Three gears or gear stacks in a pool cleaner run on fixed pins, all alike: 60,000 a year.

Distances are from the machine's middle. Each pin lies between two plastic supports, whose half-round seats, 4.95 in diameter, are closed by the cover above. The inner support ends in a pad face at 30.55, and its seat runs back to an open wall face at 28, which the pin must not pass. The outer support is a rib from 64.8 to 66.8. The gears have a 6.55 bore and fill the space between pad and rib.

At stall the worst gear presses on its pin with 236 N, centred at 40.9. The pin may not wander endways by more than half a millimetre. It stands in chlorinated water with sand and gets no grease.

Bending sets the middle. The supports react at about 29.4 and 65.8, so the inner one takes 236 × 24.9 / 36.4 = 161 N. The moment under the gear is 161 × 11.5 = 1,850 N mm. In a 6.35 mm pin that gives 74 MPa, low for 316 stainless, which also suits the water. The gears keep 0.2 mm of running play.

Spigots of 4.8 mm fit the seats. Their shoulders stand 0.2 mm from pad and rib, so the pin locates itself with 0.4 mm of end play and needs no clips. The pin is 38.6 mm long and ends 0.2 mm short of the open wall face.

Two plain steps suit an automatic lathe fed with ground 6.35 mm (1/4 inch) bar: the middle keeps the bar's surface and only the spigots are turned. Cold heading is out: extruding a spigot would take 43% off the section, where one open blow bears about 30%, and would leave a sloping shoulder. Chamfers of 0.3 mm ease the gears on.

The part in CadQuery (millimetres):

```python
"""Gear pin; z runs outward from its inner end, which lies 28.2 (PIN_FROM) from the machine's middle."""

import cadquery as cq

SHAFT_D = 6.35
SPIGOT_D = 4.8
CHAMFER = 0.3
STACK_Y = 31  # where the gears begin beside the chamber
PAD_Y = STACK_Y - 0.45  # thrust pads on the chamber's walls
RIB_Y, RIB_T = 64.8, 2  # the rib that carries the pins
CHAMBER_HALF = 28

PIN_FROM, PIN_TO = CHAMBER_HALF + 0.2, RIB_Y + RIB_T
PIN_SHOULDERS = (PAD_Y + 0.2, RIB_Y - 0.2)

spigot = (
    cq.Workplane("XY")
    .circle(SPIGOT_D / 2)
    .extrude(PIN_TO - PIN_FROM)
    .faces("<Z or >Z")
    .edges()
    .chamfer(CHAMFER)
)
shaft = (
    cq.Workplane("XY", origin=(0, 0, PIN_SHOULDERS[0] - PIN_FROM))
    .circle(SHAFT_D / 2)
    .extrude(PIN_SHOULDERS[1] - PIN_SHOULDERS[0])
    .faces("<Z or >Z")
    .edges()
    .chamfer(CHAMFER)
)
pin = spigot.union(shaft)

result = pin
```
